The roll-over frame of a tractor is built from 50.8 mm square steel tube, and its braces and steps are bolted on with M10 screws that pass right through the tubes. Each screw clamps with about 20 kN, which must not crush or loosen the tube over years of shaking. Electric leads up to 8 mm thick climb inside some of the tubes, which are 38.1 mm wide inside, and have to pass beside the screws. There are 14 such places on a tractor, so 1,400 a year. The frame is welded and then painted.

A solid path for the clamping force keeps the tube's walls out of it. The sleeve runs the tube's full 50.8 mm and is welded in flush at both ends, so the screw clamps metal from face to face.

It is sawn from 15.875 mm round bar in S235, which welds easily, and drilled 11 mm for the M10 screw. The remaining ring has 103 mm², so 20 kN gives 194 MPa, below yield.

A thicker bar would be stronger but would narrow the way past it. At this diameter 11 mm stays free on each side, and an 8 mm lead gets past. The weld also closes the tube's wall round the screw, so water can't enter there.

The part in build123d (millimetres):

```python
"""Frame sleeve."""

from build123d import *

CLEAR = {3: 3.4, 4: 4.5, 5: 5.5, 6: 6.6, 8: 9, 10: 11, 12: 13.5, 16: 17.5, 20: 22}  # ISO 273 medium
UP = (Align.CENTER, Align.CENTER, Align.MIN)
DOWN = (Align.CENTER, Align.CENTER, Align.MAX)
SLEEVE_D = 15.875
POST_W = 50.8


def bosses(plane, points, diameter, height, mode=Mode.ADD):
    with Locations(plane), Locations(*points):
        Cylinder(diameter / 2, abs(height), align=UP if height > 0 else DOWN, mode=mode)


def holes(plane, points, diameter, depth):
    """Holes into the plane; a negative depth drills along its normal."""
    bosses(plane, points, diameter, -depth, Mode.SUBTRACT)


diameter = SLEEVE_D
length = POST_W
bore = CLEAR[10]

with BuildPart() as bush:
    Cylinder(diameter / 2, length, align=DOWN)
    holes(Plane.XY, [(0, 0)], bore, length)

result = bush.part
```
